Two distance sensors tell a contest robot where it stands, and each needs a bracket inside the base frame. The frame there is two horizontal tubes, 10 mm square, one above the other, with centres 20 and 110 mm above the floor. Their inner faces are flush, and each has 3.3 mm holes 16 mm either side of its own middle. The sensor weighs 70 g and measures 26 × 54 × 40 mm. It is held by two M4 threads in one side, 24 mm apart vertically. Its 14 mm lens sits 17 mm in from that side, 46 mm ahead of the threads and 2 mm above their middle, and looks out squarely between the tubes at about 87 mm height, over a skirt that ends at 67 mm. The height needs a few millimetres of adjustment. There is 100 mm of depth inward. The yearly need is two.

The sensor is held from the side but looks through the frame, so the bracket is an L. A flange lies across both tubes, and a wing runs 80 mm inward beside the sensor. It is one laser-cut piece of 2 mm 5052 with a single bend of 2 mm inside radius, an alloy that takes that bend.

The flange is 100 mm high, to cover both tubes, and takes four rivets at ±16 mm. A window from 75 to 100 mm height lets the beam out, with room for the lens to move 5 mm down and 3 mm up. Below it a cross-braced opening saves weight and keeps the flange stiff in shear.

The wing has one upright slot, 4.5 mm wide, with end centres at 44 and 100 mm. Both sensor screws run in it, so the height is set without new holes.

CAD program (OpenSCAD, mm):

```openscad
// Sensor bracket.

$fn = 96;

SHEET = 2;
M4 = 4.5;
RIVET = 3.3;
LOW = 20;
HIGH = 110;
BRACKET_RIVETS = [-16, 16];
RANGER_SLOT = 55;
BRACKET_WING = 32;
BRACKET_LEFT = -28;
BRACKET_DEPTH = 80;
eps = 0.01;

function arc(centre, r, from, to, steps = 24) =
    [for (i = [0:steps])
        let (a = from + (to - from) * i / steps)
        centre + r * [cos(a), sin(a)]];

// A polygon with rounded corners.
module window(points, radius = 2) {
    offset(r = radius) offset(delta = -radius) polygon(points);
}

// Four windows that leave a cross between the corners of a rectangle.
module lattice(low, high, web, radius = 1) {
    corners = [low, [high.x, low.y], high, [low.x, high.y]];
    centre = (low + high) / 2;
    for (i = [0:3])
        offset(r = radius) offset(delta = -web / 2 - radius)
            polygon([corners[i], corners[(i + 1) % 4], centre]);
}

// The section of the bent sheet, with an inner bend radius of one sheet.
module bent_section(thickness, radius) {
    bend = [BRACKET_WING - radius, thickness + radius];
    polygon(concat(
        [[BRACKET_LEFT, 0]],
        arc(bend, radius + thickness, -90, 0),
        [[BRACKET_WING + thickness, BRACKET_DEPTH], [BRACKET_WING, BRACKET_DEPTH]],
        arc(bend, radius, 0, -90),
        [[BRACKET_LEFT, thickness]]
    ));
}

module flange_openings() {
    lattice([-26, 28], [24, 72], 5, 1.5);
    window([[-22, 75], [22, 75], [22, 100], [-22, 100]], radius = 3);
    for (x = BRACKET_RIVETS, z = [LOW, HIGH])
        translate([x, z]) circle(d = RIVET);
}

// Its flange is riveted inside both base rails; the slot in the wing sets the sensor's height.
module sensor_bracket() {
    difference() {
        translate([0, 0, LOW - 5])
            linear_extrude(HIGH - LOW + 10) bent_section(SHEET, SHEET);

        translate([0, SHEET + eps, 0]) rotate([90, 0, 0])
            linear_extrude(SHEET + 2 * eps) flange_openings();

        translate([BRACKET_WING - eps, 0, 0]) rotate([90, 0, 90])
            linear_extrude(SHEET + 2 * eps)
                translate([RANGER_SLOT, 72])
                    hull()
                        for (z = [-28, 28])
                            translate([0, z]) circle(d = M4);
    }
}

sensor_bracket();
```
